In this driven half of a soft gripper, three fingers must curl down alike, to about 124 degrees at the tip, and press on a 55 mm ball.

Take z = 0 as the flat face bonded to the palm, a 3.5 mm layer of Shore A 30 silicone that barely stretches. Both share one outline: fingers 16 mm wide at 285, 45 and 165 degrees from x, with 8 mm round tips centred 55 mm from the hub's centre.

An air fitting sits on the hub's axis. Its 20 mm flange rests at z = 5, and its 6 mm spigot reaches down to z = 3. Round the spigot, a 16 mm bed of silicone adhesive in the flange's underside bonds it to this layer and seals the inlet. The spigot must be gripped, and air must pass freely below it.

Supply is at most 0.5 bar, dosed by volume: 18 ml in the hand at work, 22 ml at most. Expect 5,000 grips and regular washing. Yearly need: 100.

The back has to stretch several times over at under 0.5 bar, so I use platinum-cure silicone of Shore 00-30. It is poured over fishbone cores in an open tray, and the soft rubber peels off them without draft.

The layer is 5 mm thick to meet the flange: 3 mm of chamber and a 2 mm roof. Each finger has ten chambers, 1 mm long and 8 mm across, at a 4 mm pitch. The first is centred at 19 mm, clear of the flange, and the last at 55 mm. The 3 mm cross walls and 4 mm sides are the land for the bond.

A channel 1 mm wide and 3 mm high feeds each row from a 6 mm hub pocket. 

The inlet is 5.6 mm, so it grips the 6 mm spigot. All fingers come from one mix, with roofs alike within 0.05 mm; a thinner roof would take more than its share of air.

CAD program (build123d, mm):

```python
"""Chamber layer. The upper casting; its open face, which is bonded, lies on z = 0."""

from build123d import *

FINGERS = 3
FINGER_W = 16
FINGER_L = 55  # from the hub's centre to the centre of the round tip
FIRST_FINGER = 285  # degrees from a layer's own x axis
CHAMBERS = 10  # in each finger; the last lies at FINGER_L
CHAMBER_PITCH = 4
CHAMBER_L = 1
CHAMBER_W = 8
CHAMBER_H = 3
CHANNEL_W = 1
POCKET_D = 6
ROOF_T = 2
SPIGOT_D = 6  # it centres the fitting in the roof and keeps adhesive out of the passage
INLET_D = SPIGOT_D - 0.4  # the roof grips the spigot
CHAMBER_LAYER_T = CHAMBER_H + ROOF_T
CHAMBER_ROW = (CHAMBERS - 1) * CHAMBER_PITCH


def star(width=FINGER_W):
    """Three round-tipped fingers that meet at the origin."""
    with BuildSketch() as outline:
        with PolarLocations(FINGER_L / 2, FINGERS, FIRST_FINGER):
            SlotCenterToCenter(FINGER_L, width)
    return outline.sketch


with BuildPart() as layer:
    extrude(star(), CHAMBER_LAYER_T)
    with BuildSketch():
        Circle(POCKET_D / 2)  # hub pocket
        with PolarLocations(FINGER_L / 2, FINGERS, FIRST_FINGER):
            Rectangle(FINGER_L, CHANNEL_W)  # channels
        with PolarLocations(FINGER_L - CHAMBER_ROW / 2, FINGERS, FIRST_FINGER):
            with GridLocations(CHAMBER_PITCH, 0, CHAMBERS, 1):
                Rectangle(CHAMBER_L, CHAMBER_W)  # chambers
    extrude(amount=CHAMBER_H, mode=Mode.SUBTRACT)
    with Locations((0, 0, CHAMBER_LAYER_T)):
        Hole(INLET_D / 2)  # inlet

result = layer.part
```
